Cover for the top of a lifting arm, which houses a hydraulic power pack and a switch box. Datum: the arm's middle (x) and the front face of its front wall (y).

- The opening is 270 mm wide between the side plates. The lid rests on two walls 12 mm thick, at y = 0 to 12 and 425 to 437.
- Its top should lie level with the front part of the side plates, 3 mm above the walls; farther back the plates rise.
- M6 threads at x = ±110, y = 6 and 431.
- Two necks pass up through it with hoses and cables: 72 × 112 mm at (−55, 220) and 46 × 150 mm at (75, 220), the longer sides along y.
- A fitter may lean on it with 200 N.
- It must lift clear of the necks without unscrewing the units.
- 200 pieces a year.

Level with the side plates means 3 mm thick, so I check whether that is enough. Between the cutouts and the edges 142 mm of width remains. 200 N in the middle of a 425 mm span gives 21 N m and about 100 MPa if the strips share it, which S235 bears. No folds are needed, and the lid is a flat laser-cut blank.

It measures 268 × 437 mm with 4 mm corners, so it drops between the side plates with 1 mm on each side. The two cutouts are 76 × 116 and 50 × 154 mm. That leaves 2 mm round each neck: enough for the lid to lift over them, and small enough to keep most dirt out. To take it right off, the hoses and cables must be undone.

Four 6.6 mm holes take the M6 screws. The lid is powder coated on its own, since it is not welded.

CAD program (build123d, mm):

```python
"""Arm lid. z = 0 is its underside, and y = 0 lies 45 mm ahead of the front wall's front face, so each y here is 45 more than in the brief."""

import math
from build123d import *

SIDES = (-1, 1)
ARM_X = 135
ARM_BOX = (45, 482)
ARM_WALL_T = 12
LID_T = 3
LID_SCREW_X = 110
ARM_PUMP_AT = (-55, 265)
ARM_BOX_AT = (75, 265)


def outline(points):
    """A face inside straight lines; a third number rounds that corner."""
    ends = []
    for before, here, after in zip(points[-1:] + points[:-1], points, points[1:] + points[:1]):
        p, radius = Vector(*here[:2]), here[2] if len(here) > 2 else 0
        a, b = ((Vector(*q[:2]) - p).normalized() for q in (before, after))
        half = math.radians(a.get_angle(b)) / 2
        ends.append((p + a * radius / math.tan(half), p + (a + b).normalized() * (radius / math.sin(half) - radius), p + b * radius / math.tan(half)) if radius else (p, None, p))
    return joined(ends)


def joined(corners):
    edges = []
    for (a, mid, b), (following, _, _) in zip(corners, corners[1:] + corners[:1]):
        if mid is not None:
            edges.append(Edge.make_three_point_arc(a, mid, b))
        if (following - b).length > 1e-6:
            edges.append(Edge.make_line(b, following))
    face = Face(Wire(edges))
    return face if face.normal_at().Z > 0 else -face


def oblong(width, height, radius=0, x=0, y=0):
    return outline([(x + a * width / 2, y + b * height / 2, radius) for a, b in ((-1, -1), (1, -1), (1, 1), (-1, 1))])


def holes(diameter, points):
    with Locations(*points):
        Hole(diameter / 2)


def block(width, depth, height, radius=0, x=0, y=0, z=0, mode=Mode.ADD):
    extrude(Pos(0, 0, z) * oblong(width, depth, radius, x, y), height, mode=mode)


with BuildPart() as p:
    block(2 * ARM_X - 2, ARM_BOX[1] - ARM_BOX[0], LID_T, 4, y=sum(ARM_BOX) / 2)
    holes(6.6, [(s * LID_SCREW_X, y) for s in SIDES for y in (ARM_BOX[0] + ARM_WALL_T / 2, ARM_BOX[1] - ARM_WALL_T / 2)])
    block(76, 116, LID_T, 6, *ARM_PUMP_AT, mode=Mode.SUBTRACT)
    block(50, 154, LID_T, 6, *ARM_BOX_AT, mode=Mode.SUBTRACT)

result = p.part
```
